The handle of a pallet truck turns on a short upright shaft, which an angle sensor reads. This brief covers the shaft. Heights are from the seat of the handle's foot, z = 0, downward negative.

- Handle foot: flat on z = 0, four M6 screws at (±17, ±17), a 14 mm opening in its middle.
- Two ball bearings, 25 × 47 × 12: upper from -13 to -25, lower from -83 to -95. The shaft must be held both ways along its axis.
- Sensor hub, bore 25, from -103 to -129.5.
- Turning stop: an arc-shaped track in the fixed housing, 30 mm from the axis, 9 wide, from -13 to -18.5. It gives ±90° to an 8 mm stop, which stands on +y when the handle points straight ahead.
- Leads of 6 and 3 mm diameter run down from the handle.
- Hard use: 500 N from any side at the grips. With the handle upright they are 345 above the seat and up to 211 from the axis; lowered by 80°, as far as it goes, 101 above the seat and up to 359 from the axis.
- Indoors; 150 a year.

Bending at the upper bearing governs: 500 N × 364 mm = 182 N m. The bearings fix the shaft at 25 mm, and a 12 mm bore takes both leads side by side. That section has a modulus of 1,450 mm³, so the stress is 125 MPa, which C45 carries without heat treatment.

It is turned from both ends, drilled through, and ground where the bearings sit. A flange, 74 mm across and 12 thick, gives the foot its seat and the four screws their threads. It ends 1 mm above the housing. Under it a 30 mm collar bears on the upper inner ring only. A circlip groove just below the lower ring closes the stack.

The stop is a dowel pressed into a hole in the flange, 30 mm from the axis. With the handle lowered, a 500 N pull at 359 mm loads it with 6.0 kN, or 119 MPa in shear. The load acts about 3.5 mm below the flange and bends the dowel with some 420 MPa, so it must be a hardened one. The shaft runs on to -130 at 25 mm for the sensor hub.

The model, in CadQuery:

```python
"""Tiller spindle."""

import cadquery as cq

CLEVIS_SCREW = 17
TURN_STOP_R = 30
bottom, t = 23.9, 1.2  # DIN 471: groove, thickness
z = -96.2  # the clip lies from z up

# (diameter, z) points
profile = [
    (12, -129.2),
    (12.9, -130),
    (24, -130),
    (25, -129.5),
    (25, z - 0.05),
    (bottom, z - 0.05),
    (bottom, z + t + 0.05),
    (25.01, z + t + 0.05),
    (25.01, -13),
    (30, -13),
    (30, -12),
    (74, -12),
    (74, 0),
    (12, 0),
]

piece = (
    cq.Workplane("XZ")
    .polyline([(d / 2, h) for d, h in profile])
    .close()
    .revolve(360, (0, 0, 0), (0, 1, 0))
)

piece = (
    piece.faces(">Z")
    .workplane(origin=(0, 0, 0))
    .rarray(2 * CLEVIS_SCREW, 2 * CLEVIS_SCREW, 2, 2)
    .hole(6)
)

piece = (
    piece.faces(">Z")
    .workplane(origin=(0, 0, 0))
    .pushPoints([(0, TURN_STOP_R)])
    .hole(7.97)
)

result = piece
```
